- Upright of a lathe steady rest; 25 a year.
- Datum: rear bottom corner; X across the bed, Y up. Spindle at (400, 325).
- Ways: flat, plus a 90° vee at X 570, 20 high. A foot plate and its gusset are welded to the left face, and a stop block for the arm to each face, below the hinge; one M12 hold-down sits at X 24.
- Arm: 25 mm pin at (100, 625), tongue 51.8 wide over its bushes; joint face at Y 325, X 635–795. It opens 142° and rests behind.
- Latch: M20 swing bolt, eye 22 wide, 18 mm pin at (770, 280), tipping outwards.
- Two 76 mm jaws on the right face, at 210° and 330° from the spindle. T-guides 44 × 101.7 start 243 out and sink 29; lock studs M12 at 275, grease access at 254.
- Side pocket, right face: axis from (0, 482), 15° downwards; four M8 screws at 60 and 130 along, 34.5 either side.
- 10 kN outwards along each jaw.
- Work of 457 mm comes straight down. Coolant.

The outline is flame-cut from S355 plate and faced to 100 mm. The foot, gusset and stop blocks are welded on and the whole is stress-relieved before seats, keyways and pin bores are machined, so welding cannot shift them.

- The opening and the mouth above it are 470 wide, 6.5 a side round the work.
- A 52 mm fork leaves two 24 mm cheeks for the arm's pin.
- The keyways are 30 deep for guides sunk 29. The guide never reaches the floor, so its stud can clamp the jaw.
- The thinnest ring section, under the opening, is 90 × 100. In the plate's own plane, one jaw bends it with 10 kN × 242 mm: 2.42 kN m over 135,000 mm³ is 18 MPa, so strength is ample.
- Six bores, five of 60 and the top one of 40, 98 deep from the rear edge, take out 12 kg and leave at least 20 mm to each face. The top one is centred at Y 531: at 60 it would reach Y 561 and break through the rear corner at Y 560, leaving a sharp edge. At 40 it leaves 9 mm there.
- The top slopes at 50° behind the hinge, where the open arm lands.
- The latch slot is open at the outer edge, so the bolt can tip out.

The part in CadQuery (millimetres):

```python
"""Frame."""

import math
import cadquery as cq

THICK = 100
FACE = THICK / 2
CENTRE = cq.Vector(400, 325)  # the lathe's spindle axis
OPENING = 470  # as flame-cut it clears the largest work by 3 or more, and the frame's mouth is as wide
FOOT = 650  # length of the sole
COLUMN_H, SLOPE = 560, 50
BORE_D, BORE_DEEP = 60, 98
BORE_HEIGHTS = [127 + 85 * i for i in range(5)]
TOP_BORE_D, TOP_BORE_HEIGHT = 40, 531  # smaller, to stay clear of the rear corner at COLUMN_H
RECESS_W, RECESS_H, RECESS_DEEP, RECESS_FLOOR, RECESS_R = 60, 58, 48, 22, 5
VEE_AT, VEE_DEEP = 570, 20  # 90 degree vee for the lathe's front way, on the latch side
HINGE = cq.Vector(100, 625)
HINGE_D = 25
CLEVIS_W, CLEVIS_FLOOR = 52, 587
CHEEK_R, CHEEK_NOSE_R = 28, 20
SPLIT_ANGLE, SPLIT_GAP = -45, 6  # the arm ends on the line from hinge to spindle axis, so all of it swings away from the work
EAR = 795
EAR_LOW = 245
LATCH = cq.Vector(770, 280)
LATCH_D = 18
LATCH_SLOT_W, LATCH_SLOT_BACK, LATCH_SLOT_FLOOR, LATCH_SLOT_R = 24, 30, 22, 6
BASE_T = 48
HOLD_D = 13.5
POCKET_AT, POCKET_TILT = (0, 482), -15
POCKET_H = 88
POCKET_WALL = 19
WALL_MID = (POCKET_H - POCKET_WALL) / 2
POCKET_BOLT = (8, 80)
POCKET_BOLTS = [(x, side * WALL_MID) for x in (60, 130) for side in (-1, 1)]
JAW_ANGLES = (210, 330, 90)
WORK_R, STROKE = 32, 200  # work of 64 to 457, with 3.5 to back off
JAW_L = 325
SEAT_DEEP, SEAT_W, SEAT_TO = 1, 80, 520  # the jaws' seats are milled after welding
NOSE = 6
THROAT = 44
SLOT_FROM = NOSE + 5  # start of the T-slot in the jaw; this blind end keeps chips out, and is the jaw's outward stop
GUIDE_FROM = WORK_R + STROKE + SLOT_FROM
GUIDE_SUNK = 29
GUIDE_R = 8
KEYWAY_DEEP, KEYWAY_PLAY = GUIDE_SUNK + 1, 0.1  # the guide never reaches the floor: it clamps the jaw's lips on their seat
LOCK = (12, 110)
LOCK_AT = 275
NIPPLE_AT = 254
NIPPLE_WELL = 18
COLLAR_T = 12
END_PLAY = 0.3
EDGE = 1
PIN_SCREW = (6, 16)
CLEAR = {8: 9, 10: 11, 12: 13.5, 20: 22}
PITCH = {5: 0.8, 6: 1, 8: 1.25, 10: 1.5, 12: 1.75, 20: 2.5, 24: 3}
TAPPED = {"pocket": 16, "rim": 15, "plate": 23, "guide": 20, "eye": 35, "button": 19, "nipple": 8}  # depth of thread


def polar(length, angle):
    return cq.Vector(length * math.cos(math.radians(angle)), length * math.sin(math.radians(angle)))


STATIONS = [
    cq.Workplane(cq.Plane((CENTRE.x, CENTRE.y, FACE - SEAT_DEEP), polar(1, angle), (0, 0, 1)))
    for angle in JAW_ANGLES
]
POCKET = cq.Workplane(cq.Plane((*POCKET_AT, FACE), polar(1, POCKET_TILT), (0, 0, 1)))


def guide_length(jaw_length):
    """The thrust collar stops on the guide's outer end."""
    return WORK_R + jaw_length - END_PLAY - COLLAR_T - GUIDE_FROM


def cheek(gap):
    """How far the middle of a fork's cheek lies from the frame's middle."""
    return (gap / 2 + FACE) / 2


def tapped(places, d, deep):
    """A blind thread, with the run-out of its tap drill."""
    thread = places.circle(d / 2).extrude(-deep)
    drill = places.circle((d - PITCH[d]) / 2).extrude(-(deep + 2 * PITCH[d]))
    return thread.union(drill)


def jaw_seat(body, station, jaw_length, width):
    """A jaw's seat, the keyway of its guide, and holes for the lock stud and the grease gun."""
    body = body.cut(station.box(SEAT_TO, width, FACE, centered=(False, True, False), combine=False))
    length = guide_length(jaw_length) + 2 * KEYWAY_PLAY
    keyway = (
        station.center(GUIDE_FROM - KEYWAY_PLAY + length / 2, 0)
        .rect(length, THROAT)
        .extrude(-KEYWAY_DEEP)
        .edges("|Z")
        .fillet(GUIDE_R)
    )
    body = body.cut(keyway)
    for x, d in ((LOCK_AT, CLEAR[LOCK[0]]), (NIPPLE_AT, NIPPLE_WELL)):
        body = body.cut(station.pushPoints([(x, 0)]).circle(d / 2).extrude(-THICK))
    return body


def frame_blank():
    back, top, lip = HINGE.x + CHEEK_R, HINGE.y + CHEEK_R, cq.Vector(OPENING / 2, 0)
    nose = (top - COLUMN_H) / math.tan(math.radians(SLOPE))
    neck = cq.Vector(back, HINGE.y - CHEEK_R - SPLIT_GAP)
    mouth = neck + polar(((CENTRE - lip).x - back) / math.cos(math.radians(SPLIT_ANGLE)), SPLIT_ANGLE)
    return (
        cq.Workplane("XY")
        .polyline([CENTRE - lip, mouth, neck, (back, top), (nose, top), (0, COLUMN_H), (0, 0),
                   (FOOT, 0), (FOOT, BASE_T), (EAR, EAR_LOW), (EAR, CENTRE.y), CENTRE + lip])
        .threePointArc(CENTRE - cq.Vector(0, OPENING / 2), CENTRE - lip)
        .close()
        .extrude(FACE, both=True)
        .edges(cq.selectors.NearestToPointSelector((back, top, 0)))
        .fillet(CHEEK_R)
        .edges(cq.selectors.NearestToPointSelector((nose, top, 0)))
        .fillet(CHEEK_NOSE_R)
    )


frame = frame_blank()

# clevis
frame = frame.cut(
    cq.Workplane("XY", origin=(0, CLEVIS_FLOOR, 0))
    .box(2 * HINGE.x, THICK, CLEVIS_W, centered=(False, False, True))
)

# lightening bores
for heights, d in ((BORE_HEIGHTS, BORE_D), ([TOP_BORE_HEIGHT], TOP_BORE_D)):
    frame = frame.cut(
        cq.Workplane("YZ")
        .pushPoints([(height, 0) for height in heights])
        .circle(d / 2)
        .extrude(BORE_DEEP)
    )

# recess for a hold-down screw
frame = frame.cut(
    cq.Workplane("YZ", origin=(0, RECESS_FLOOR + RECESS_H / 2, 0))
    .rect(RECESS_H, RECESS_W)
    .extrude(RECESS_DEEP)
    .edges("|X")
    .fillet(RECESS_R)
)
frame = frame.cut(
    cq.Workplane("XZ", origin=(RECESS_DEEP / 2, RECESS_FLOOR, 0))
    .circle(HOLD_D / 2)
    .extrude(RECESS_FLOOR)
)

frame = frame.cut(
    cq.Workplane("XY")
    .polyline([(VEE_AT - VEE_DEEP, 0), (VEE_AT + VEE_DEEP, 0), (VEE_AT, VEE_DEEP)])
    .close()
    .extrude(FACE, both=True)
)

# slot for the swing bolt
frame = frame.cut(
    cq.Workplane("XY", origin=(LATCH.x - LATCH_SLOT_BACK, LATCH.y - LATCH_SLOT_FLOOR, 0))
    .box(THICK, THICK, LATCH_SLOT_W, centered=(False, False, True))
    .edges("|Y")
    .fillet(LATCH_SLOT_R)
)

# the pins go in from the left
for place, d in ((HINGE, HINGE_D), (LATCH, LATCH_D)):
    left = cq.Workplane(cq.Plane((place.x, place.y, -FACE), (1, 0, 0), (0, 0, -1)))
    frame = frame.copyWorkplane(left).pushPoints([(0, 0)]).cskHole(d, d + 2 * EDGE, 90, THICK)

frame = frame.cut(
    cq.Workplane("XZ", origin=(HINGE.x, HINGE.y, cheek(CLEVIS_W)))
    .circle(PIN_SCREW[0] / 2)
    .extrude(-(CHEEK_R + EDGE))
)
frame = frame.cut(
    cq.Workplane("YZ", origin=(LATCH.x, LATCH.y, cheek(LATCH_SLOT_W)))
    .circle(PIN_SCREW[0] / 2)
    .extrude(CHEEK_R + EDGE)
)

for station in STATIONS[:2]:
    frame = jaw_seat(frame, station, JAW_L, SEAT_W)

frame = frame.cut(tapped(POCKET.pushPoints(POCKET_BOLTS), POCKET_BOLT[0], TAPPED["pocket"]))

result = frame
```
